Backbone of a toy tank's visor, which a child nods by hand. Origin at the pivot pin, x forward, y up.

- The pivot pin has a slit, sprung land 4.98 across and 2.6 long. It spans two fixed beams with 8.2 mm between them.
- A fixed pin, 4.98 across, crosses the gap at (8, 0). A fixed round post of 3.7 radius lies across it at (-8, -8). Use them as stops.
- With the visor level, its wings' pins are at x 24 and 32, y 8 (holes 4.9, counterbores 6.2 by 0.8), and a tile needs a 4.8 by 1.7 stud at x 8 on top.
- A turning arm sweeps a 17.2 mm radius about an axis at y -24, from x 20 forward.

It should nod from nearly level to at least 11 degrees nose down, stay where it is put, and take 10 N on the nose against the stop. The piece must be useful in other models. 50,000 a year.

A straight bar through the pivot would hit the fixed pin at once. So the bar runs 8 mm above the pivot, and a short crank leads down to it. The bar's underside is then 4.3 mm above the pivot, and it lands on the fixed pin where 8 × sin a = 4.3 - 2.49, at 13 degrees. A heel behind the pivot, centred at (-8, -0.7), meets the round post at about 1 degree.

Friction holds the setting. The pivot hole has a straight 4.9 land for the pin to spring against; how well it stays is to be tested.

At its lowest the nose clears the arm by at least 1.9 mm. Ten newtons there bend the bar at the stop with 10 × 36 = 360 N mm, which is 8 MPa through the hole. Injection-moulded ABS is ample.

The bar has six holes at 8 mm pitch, so it also serves as a beam in other builds. It is 7.8 thick, free between the fixed beams.

The part in CadQuery (millimetres):

```python
"""Visor spine. A six-hole beam with one stud on its back. Its crank goes down to the pivot at the origin, and back to a heel that stops it upward."""

import math
import cadquery as cq

GRID, THICK, WIDE = 8, 7.8, 7.4  # hole pitch; a beam along and across its holes
HOLE = 4.9
COUNTERBORE = 6.2
COUNTERBORE_DEEP = 0.8
STUD = 4.8
STUD_HIGH = 1.7
RIM = 0.6
RECESS = 0.6
DRAFT = 0.6
LEAN = math.tan(math.radians(DRAFT))
VISOR_HEEL = (-GRID, -0.7)


def turned(*points):
    """A solid of revolution about z through (radius, z)."""
    return cq.Workplane("XZ").polyline(points).close().revolve(360, (0, 0), (0, 1))


def post(radius, root, tip, draft=DRAFT):
    """A drafted round post or core pin along z, of that radius at its tip."""
    return turned((0, root), (radius + math.tan(math.radians(draft)) * abs(tip - root), root), (radius, tip), (0, tip))


def pin_hole(beyond=0.1):
    """The system's hole: a waist that grips the pin, drafted to a counterbore in each face."""
    seat, face = THICK / 2 - COUNTERBORE_DEEP, THICK / 2 + beyond
    half = [(HOLE / 2 + 0.03, seat), (COUNTERBORE / 2, seat), (COUNTERBORE / 2 + 2 * LEAN * (face - seat), face), (0, face)]
    return turned((HOLE / 2, 0), *half, *[(r, -z) for r, z in half[::-1]])


def beam_half(start, end):
    """The upper half of a beam, drafted from its middle plane."""
    dx, dy = end[0] - start[0], end[1] - start[1]
    return (
        cq.Workplane("XY")
        .center((start[0] + end[0]) / 2, (start[1] + end[1]) / 2)
        .slot2D(math.hypot(dx, dy) + WIDE, WIDE, math.degrees(math.atan2(dy, dx)))
        .extrude(THICK / 2, taper=DRAFT)
    )


def web_recess():
    """What is sunk in a beam's face between two holes: all but the rims and the holes' rings, and two deeper pockets."""
    mouth, floor, half = THICK / 2 + 0.1, THICK / 2 - RECESS, (GRID - WIDE / 2) / 2
    recess = (
        cq.Workplane(cq.Plane((0, 0, mouth), (1, 0, 0), (0, 0, -1)))
        .rect(2 * half, WIDE - 2 * RIM)
        .extrude(mouth - floor, taper=2)
    )
    ring = post(COUNTERBORE / 2 + RIM, floor, mouth, 2)
    pocket = post(0.62, THICK / 2, THICK / 2 - 2)
    for way in (-1, 1):
        recess = recess.cut(ring.translate((way * GRID / 2, 0, 0)))
    for way in (-1, 1):
        recess = recess.union(pocket.translate((0, way * 2.1, 0)))
    return recess


holes = [(k * GRID, GRID) for k in range(6)]

part = (
    beam_half(holes[0], holes[-1])
    .union(beam_half((0, 0), holes[0]))
    .union(beam_half((0, 0), VISOR_HEEL))
    .mirror("XY", union=True)
)
part = part.cut(cq.Workplane("XY").pushPoints([VISOR_HEEL, (0, 0), *holes]).eachpoint(pin_hole().val()))
part = part.union(turned((HOLE / 2, -2.2), (HOLE / 2 + 0.3, -2.6), (HOLE / 2 + 0.3, 2.6), (HOLE / 2, 2.2)))  # a straight land, on which the pin springs

# Both faces are sunk between neighbouring holes.
upper = web_recess()
for recess in (upper, upper.mirror("XY")):
    part = part.cut(recess.rotate((0, 0, 0), (0, 0, 1), 90).translate((0, GRID / 2, 0)))
    for x, y in holes[:-1]:
        part = part.cut(recess.translate((x + GRID / 2, y, 0)))

stud = cq.Workplane("ZX", origin=(GRID, GRID + WIDE / 2 - 0.05, 0)).circle(STUD / 2).extrude(STUD_HIGH)

result = part.union(stud)
```
